- Keeps a hanging cable bundle, Ø54 mm, from rubbing on the iron wall in front of it, inside the shoulder of a robot arm.
- Stands on an as-cast iron floor with two M8 threads, 16 mm deep, 40 mm apart across the bundle's direction.
- Where the bundle passes over those threads, its middle runs 10 mm to the left of theirs, looking ahead to the wall.
- The guarding face stands 20 to 30 mm ahead of the line through those threads, and reaches at least 60 mm above the floor.
- A rubber edge guard, 56 mm long, clips over its upper edge.
- The bundle moves with every stroke of the arm; allow 100 N against the upper edge.
- Oil mist. 300 a year.

A simple angle does this: a foot under two screws and an upright leg. I laser-cut it from 3 mm S235 and bend it once, at an inside radius of 3 mm. No tool has to be made for 300 pieces.

It is 78 mm wide: from the middle between the threads, leg and foot reach 34 mm to the right and 44 mm to the left. The Ø54 bundle runs 10 mm left of that middle, so its flank reaches 37 mm out; with 34 mm on both sides it would hang 3 mm past the leg, and 9 mm past a guard in the middle. The 56 mm edge guard fits between the rounded corners. It is clipped on 10 mm left of the threads' middle, with its end 6 mm from the leg's left side; the bundle then lies on the guard with only 1 mm to spare at either end, though the leg reaches 7 mm past it on the left. The model below leaves out the guard. The leg ends 68 mm above the floor, with its guarding face 25 mm ahead of the screws. 100 N at the top bends it just above the foot with about 6.5 Nm; over 78 × 3 mm that is 56 MPa.

The foot has two Ø9 holes. Four Ø7 holes sit in the leg. Corners are rounded at 5 mm, and the piece is painted.

The part in CadQuery (millimetres):

```python
"""Harness bracket. X points ahead to the wall, Y to the left and Z up from the floor; the bend begins at x = 0, and the line through the threads is at x = -22."""

import cadquery as cq

CLEAR = {3: 3.4, 4: 4.5, 5: 5.5, 6: 6.6, 8: 9, 10: 11, 12: 13.5, 16: 17.5, 20: 22}

CLAMP_HOLES = [(-22, -20), (-22, 20)]
SHEET_T = 3  # brackets, bent at a radius of one thickness

# It reaches 10 further to the left, as the bundle runs 10 to the left of the threads' middle
y0, y1 = -34, 44

t = SHEET_T
foot_end = -36
leg_top = 2 * t + 62

# The bent sheet, seen from the side
bracket = (
    cq.Workplane("XZ", origin=(0, y1, 0))
    .moveTo(foot_end, 0)
    .lineTo(0, 0)
    .tangentArcPoint((2 * t, 2 * t), relative=False)
    .lineTo(2 * t, leg_top)
    .lineTo(t, leg_top)
    .lineTo(t, 2 * t)
    .tangentArcPoint((0, t), relative=False)
    .lineTo(foot_end, t)
    .close()
    .extrude(y1 - y0)
    .edges("(|Z and <X) or (|X and >Z)")
    .fillet(5)
)

foot_holes = cq.Workplane("XY").pushPoints(CLAMP_HOLES).circle(CLEAR[8] / 2).extrude(t)
leg_holes = (
    cq.Workplane("YZ", origin=(0, 0, 2 * t + 40))
    .rarray(2 * 18, 2 * 9, 2, 2)
    .circle(7 / 2)
    .extrude(2 * t)
)

result = bracket.cut(foot_holes).cut(leg_holes)
```
